We need an air actuator that bends one finger joint of a rehabilitation glove. Put the datum at its middle, on its axis, which runs 12 mm above the cloth.

Two steel eyes hold it at x = ±10 mm, each 1.2 mm thick with an 8 mm bore. A polyurethane tube of 6 mm outside diameter comes in from each side, ends at x = ±11 mm and must be joined airtight; at fingertips a polyurethane cap closes the end. Sewn feet 2.2 mm high reach under the actuator, and the next finger's axis passes 19 mm away.

Working pressure is 115 kPa, relief 130 kPa, vacuum 60 kPa. The cloth holds the lower side back. Bent 60°, it must still give 0.1 N m about the cloth. It bends up to 75°, and on the hand it turns about a joint 22 mm from its axis. One glove takes thirteen, so 390,000 a year.

Thrust needs diameter, and the next finger allows little more than 18 mm, which also clears the feet by 0.8 mm. Roots of 9 mm give a mean area of 135 mm² and 15.5 N at 115 kPa. On 12 mm that is 0.19 N m straight, and about 0.15 N m at 60° if the folds take an estimated 0.2 N/mm.

At 75° the middle line grows by 22 × 1.31 = 29 mm. Eight folds at 2.3 mm pitch hold about 82 mm of wall, enough to unfold to 49 mm, and on the outer side, 31 mm from the joint, to at most 20 + 31 × 1.31 = 61 mm. The wall is 0.4 mm of soft PVC; its fatigue life has to be tested.

Blow moulding makes it in one piece, as no core could leave through the necks. The mould has the folds drawn out to 6 mm pitch, 48 mm for all eight, and is 17 mm across the crests; the bellows is then pushed together to 2.3 mm pitch, which brings the crests out to 18 mm, and set warm. Blown at 2.3 mm pitch, each fold would be a slot in the mould at most 1.6 mm wide and 4.5 mm deep, where 10 mm of wall would have to come from 2.3 mm of hot tube, and the crests would end up far thinner than 0.4 mm. From 6 mm the tube stretches 1.7 times lengthwise instead of over 4 times. The crests still come out thinnest, so samples have to be cut open and measured. Without the warm set, the folds would push the finger shut with about 0.2 × 30 = 6 N, against the vacuum's 8 N; how well they stay set has to be tested too. Each neck is 7.9 mm across where the eye sits, with an 8.8 mm bead that snaps through the 8 mm bore and takes the pull of the vacuum. Beyond it, a 6.04 mm socket laps the tube by 4 mm for a solvent bond.

CAD program (CadQuery, mm):

```python
"""Bellows."""

import cadquery as cq

HOSE_D = 6
BELLOWS_D, FOLDS, FOLD_PITCH, CREST_R = 18, 8, 2.3, 0.7  # as closed up and set warm; blown at a pitch of 6, 17 across
BELLOWS_ROOT_D, ROOT_R, BELLOWS_WALL = 9, 0.35, 0.4
BELLOWS_SPAN = 20  # eye to eye
NECK_D, NECK_LONG, BEAD_D, BEAD_LONG = 7.9, 1.4, 8.8, 1.3
BEAD_END = (BELLOWS_SPAN + NECK_LONG) / 2 + BEAD_LONG
NECK_BORE = HOSE_D + 0.04
NECK_END = 15.7


def bellows_body(wall, end):
    """The bellows' outside, or with wall its air room, with both necks ending so far from the middle: folds, seat for the eye, bead, socket."""
    crest, root, a, b = BELLOWS_D / 2 - CREST_R, BELLOWS_ROOT_D / 2 + ROOT_R, CREST_R - wall, ROOT_R + wall
    crests = [(k - (FOLDS - 1) / 2) * FOLD_PITCH for k in range(FOLDS)]
    bead_x, bead_y, c = BEAD_END - BEAD_LONG / 2, (BEAD_D - BEAD_LONG) / 2, BEAD_LONG / 2 - wall
    neck, socket = NECK_D / 2 - wall, NECK_BORE / 2 + BELLOWS_WALL - wall
    seat = (BELLOWS_SPAN - NECK_LONG) / 2 - wall
    profile = (
        cq.Workplane("XY")
        .moveTo(-end, 0)
        .lineTo(-end, socket)
        .lineTo(-(bead_x + c), socket)
        .lineTo(-(bead_x + c), bead_y)
        .threePointArc((-bead_x, bead_y + c), (-(bead_x - c), neck))
        .lineTo(-seat, neck)
    )
    for x in crests:
        profile = profile.lineTo(x - a, crest).threePointArc((x, crest + a), (x + a, crest))
        if x != crests[-1]:
            middle = x + FOLD_PITCH / 2
            profile = profile.lineTo(middle - b, root).threePointArc((middle, root - b), (middle + b, root))
    return (
        profile.lineTo(seat, neck)
        .lineTo(bead_x - c, neck)
        .threePointArc((bead_x, bead_y + c), (bead_x + c, bead_y))
        .lineTo(bead_x + c, socket)
        .lineTo(end, socket)
        .lineTo(end, 0)
        .close()
        .revolve(360, (0, 0, 0), (1, 0, 0))
    )


outside, room = bellows_body(0, NECK_END), bellows_body(BELLOWS_WALL, NECK_END + 1)
result = outside.cut(room)
```
